Steam that forms on the hot floor of a coffee pot has to be gathered and led into a riser tube, so that it lifts water with it. The part stands loose on the floor, its datum, inside a raised ring 3 mm high and 94 mm across, and goes in through a 98.7 mm mouth. It holds the tube, 8 mm outside and 6.4 mm inside, upright on the axis, and through it carries a wet coffee basket of about 3 N. The tube is fastened by swaging, with a flare below and a bead above that clamp the part between them. Water 93 mm deep must flow back underneath between bursts, more slowly than the tube can carry it away. Boiling coffee surrounds it, it is lifted out for washing, and 50,000 are wanted a year.

A conical bell 88 mm across covers most of the floor inside the ring, with about 3 mm to spare all round. Its underside slopes up at 18 degrees, so bubbles run to the centre.

There a collar 4 mm high, with an 8.1 mm bore, takes the 8 mm tube. The bore only lets the tube in; the tube's flare and bead, closed on the collar, keep it from sliding or leaning. The bell and collar are one piece of 1 mm aluminium 3003, light and free of rust. It is drawn in four steps, after which the collar is trimmed open.

Water returns through six 2 mm holes on a 39 mm radius, near the edge, where they take the least steam. Together they are 19 mm², 0.6 of the tube's 32 mm², so the inflow is throttled without a valve. They are pierced after drawing, which would stretch them.

A short upright wall at the edge, with a 2 mm corner, gives the bell a firm rim to stand on.

The model, in FreeCAD:

```python
"""Pump foot."""

import math

import FreeCAD as App
import Part
from FreeCAD import Vector

FOOT_T = 1
FOOT_R, FOOT_H, FOOT_WALL_H, FOOT_CORNER = 44, 16, 3, 2  # conical bell that gathers the steam
COLLAR_H = 4
COLLAR_BEND_R = 2
INLETS, INLET_D, INLET_R = 6, 2, 39  # let water under the bell's edge; together 0.6 of the stem's bore
STEM_D = 8
SWAGE_PLAY = 0.1
COLLAR_R = (STEM_D + SWAGE_PLAY) / 2

# the bell's top face meets the upright walls this much higher than its underside
slope = math.atan2(FOOT_H - FOOT_WALL_H, FOOT_R - FOOT_T - COLLAR_R)
rise = FOOT_T * (1 / math.cos(slope) - math.tan(slope))

# each corner with its bend radius, 0 where it stays sharp
underside = [
    (Vector(COLLAR_R, 0, FOOT_H + COLLAR_H), 0),
    (Vector(COLLAR_R, 0, FOOT_H), COLLAR_BEND_R),
    (Vector(FOOT_R - FOOT_T, 0, FOOT_WALL_H), FOOT_CORNER),
    (Vector(FOOT_R - FOOT_T, 0, 0), 0),
]
top = [
    (Vector(FOOT_R, 0, 0), 0),
    (Vector(FOOT_R, 0, FOOT_WALL_H + rise), FOOT_CORNER + FOOT_T),
    (Vector(COLLAR_R + FOOT_T, 0, FOOT_H + rise), COLLAR_BEND_R - FOOT_T),
    (Vector(COLLAR_R + FOOT_T, 0, FOOT_H + COLLAR_H), 0),
]

# the sheet's section, with its bends
corners = [*underside, *top, underside[0]]
edges = []
start = corners[0][0]
for i in range(1, len(corners)):
    corner, radius = corners[i]
    if radius == 0:
        edges.append(Part.LineSegment(start, corner).toShape())
        start = corner
        continue
    back = (corners[i - 1][0] - corner).normalize()
    ahead = (corners[i + 1][0] - corner).normalize()
    half_angle = back.getAngle(ahead) / 2
    setback = radius / math.tan(half_angle)
    bend_start = corner + back * setback
    bend_middle = corner + (back + ahead).normalize() * (radius / math.sin(half_angle) - radius)
    bend_end = corner + ahead * setback
    edges.append(Part.LineSegment(start, bend_start).toShape())
    edges.append(Part.Arc(bend_start, bend_middle, bend_end).toShape())
    start = bend_end
section = Part.Face(Part.Wire(edges))

form = section.revolve(Vector(0, 0, 0), Vector(0, 0, 1), 360)

inlets = []
for i in range(INLETS):
    angle = 2 * math.pi * i / INLETS
    center = Vector(INLET_R * math.cos(angle), INLET_R * math.sin(angle), 0)
    inlets.append(Part.makeCylinder(INLET_D / 2, FOOT_H, center))

result = form.cut(inlets)
Part.show(result)
```
